An air cylinder is bolted to the rear face of a wire cutter's block by two M8 bolts. The bolts have 1 mm of play in the cylinder's holes, too much for the slide that the rod drives. Two of these parts, one round each bolt, must bring the cylinder to within about 0.1 mm of its place.

From the block's rear face:
- into the block: a round seat, 11 mm in diameter and 4.5 mm deep, with the M8 thread beyond it;
- into the cylinder: a counterbore, 14 mm in diameter and 10.5 mm deep, with a 9 mm hole beyond.

The part has to stay in the block when the cylinder is taken off. The cylinder is pushed on by hand, over both at once. The bolts carry the thrust. Yearly need: 2,400.

The bolt has to pass through the middle, so the locator is a stepped sleeve with an 8.5 mm bore. It carries no thrust, and free-cutting steel, turned and blackened, is enough.

The shank is 11.04 mm in diameter, a 0.04 mm press in its seat, which keeps it in the block when the cylinder comes off. It is 4 mm long, so the shoulder lands on the block's face before the shank reaches the bottom.

The head is 13.8 mm in diameter. In the 14 mm counterbore that leaves 0.1 mm on each side, against 0.5 mm for a bare bolt. It enters by 5 mm, less than half the counterbore's depth, so the cylinder's face always meets the block first.

A 0.8 mm chamfer on the nose helps the cylinder find both sleeves at once. Shank, shoulder, head and bore are turned in one chucking, which keeps them concentric.

The part in build123d (millimetres):

```python
"""Locating sleeve. Its shank is pressed into the block up to the shoulder, at z = 0; a cylinder bolt passes through."""

from build123d import *

LOCATOR_D, LOCATOR_L, LOCATOR_PRESS, LOCATOR_BORE, LOCATOR_LEAD_IN = 11, 4, 0.04, 8.5, 0.3
LOCATOR_HEAD_L = 5
LOCATOR_PLAY = 0.2
LOCATOR_NOSE = 0.8
CBORE_D = 14


def half_section(points):
    """A closed (radius, z) outline, to revolve about Z."""
    with BuildSketch(Plane.XZ) as sketch:
        Polygon(*points, align=None)
    return sketch.sketch


LOCATOR_R, LOCATOR_HEAD_R = (LOCATOR_D + LOCATOR_PRESS) / 2, (CBORE_D - LOCATOR_PLAY) / 2
LOCATOR_SHANK = [(LOCATOR_R - LOCATOR_LEAD_IN, -LOCATOR_L), (LOCATOR_R, 2 * LOCATOR_LEAD_IN - LOCATOR_L), (LOCATOR_R, 0), (LOCATOR_HEAD_R, 0)]
LOCATOR_HEAD = [(LOCATOR_HEAD_R, LOCATOR_HEAD_L - LOCATOR_NOSE), (LOCATOR_HEAD_R - LOCATOR_NOSE, LOCATOR_HEAD_L)]

r = LOCATOR_BORE / 2
with BuildPart() as part:
    revolve(half_section([(r, -LOCATOR_L), *LOCATOR_SHANK, *LOCATOR_HEAD, (r + LOCATOR_LEAD_IN, LOCATOR_HEAD_L),
                          (r, LOCATOR_HEAD_L - LOCATOR_LEAD_IN)]), Axis.Z)

result = part.part
```
